Under the wedge of a pneumatic gripper, a small bush guides the pull rod and keeps the jaws' grease from running down into the hollow shaft. The rod is ground steel, 4.96 mm across; it slides 5 mm and doesn't turn against the bush. Heights start at the top face of a ring nut, which has a 12 mm bore and a hexagon 17 mm across flats, and on which the bush can rest. The gripper head above leaves a room 18 mm across up to 1.6 mm, then a 10 mm bore up to 4.8 mm, where the wedge's pocket begins. The rod's pull goes straight through, so the bush sees only light side loads. It must work up to 80 °C. 800 units a year need one each.

Nut and head already enclose the space, so the bush needs no fastening of its own. A flange, 17.5 mm across and 1.5 mm thick, lies between the nut's top and the head's step with 0.1 mm to spare. A 9.96 mm spigot centres it in the head, and its top at 4.7 mm stays just below the pocket.

The rod runs directly in the 5 mm bore. Brass C360 suits a ground steel rod and turns cleanly, and spigot and guide are cut in one chucking so that they run true.

Two O-rings hold the grease: one on the rod, one in the head's bore. Their grooves are at different heights, 1.4 and 3.3 mm. That leaves 1.7 mm of wall under the outer groove; one round the other at the same height, they would leave 0.85 mm.

The model, in CadQuery:

```python
"""Rod bush. Guides the rod under the wedge, and keeps the grease in the head."""

import cadquery as cq

PLAY = 0.04  # of a running or slip fit; it comes off the shaft
LEAD = 0.3  # lead-in chamfer
STILL = {1: (0.8, 1.3), 1.5: (1.2, 2)}  # O-ring cord: depth and width of its groove, for a squeeze of 20%
MOVING = {1: (0.87, 1.2), 1.5: (1.3, 2)}  # 13%, to keep the drag on a moving rod low
BUSH_FLANGE_D = 17.5
BUSH_FLANGE_H = 1.5
BUSH_D = 10
BUSH_H = 4.7
BUSH_ROD_SEAL_Z, BUSH_SEAL_Z = 1.4, 3.3
ROD_D = 5


def outer_gland(bore, groove, z):
    """Root diameter, start and end of an O-ring's groove on a piston."""
    depth, width = groove
    return bore - 2 * depth, z - width / 2, z + width / 2


def inner_gland(shaft, groove, z):
    """Root diameter, start and end of an O-ring's groove round a shaft."""
    depth, width = groove
    return shaft - PLAY + 2 * depth, z - width / 2, z + width / 2


bush = (
    cq.Workplane("XY")
    .circle(BUSH_FLANGE_D / 2)
    .extrude(BUSH_FLANGE_H)
    .faces(">Z")
    .edges()
    .chamfer(LEAD)
    .faces(">Z")
    .workplane()
    .circle((BUSH_D - PLAY) / 2)
    .extrude(BUSH_H - BUSH_FLANGE_H)
    .faces(">Z")
    .edges()
    .chamfer(LEAD)
    .faces(">Z")
    .workplane()
    .hole(ROD_D)
    .edges(cq.selectors.RadiusNthSelector(0))
    .chamfer(LEAD)
)

root, start, end = outer_gland(BUSH_D, STILL[1], BUSH_SEAL_Z)
bush = bush.cut(cq.Workplane("XY", origin=(0, 0, start)).circle(BUSH_D / 2).circle(root / 2).extrude(end - start))

root, start, end = inner_gland(ROD_D, MOVING[1], BUSH_ROD_SEAL_Z)
bush = bush.cut(cq.Workplane("XY", origin=(0, 0, start)).circle(root / 2).extrude(end - start))

result = bush
```
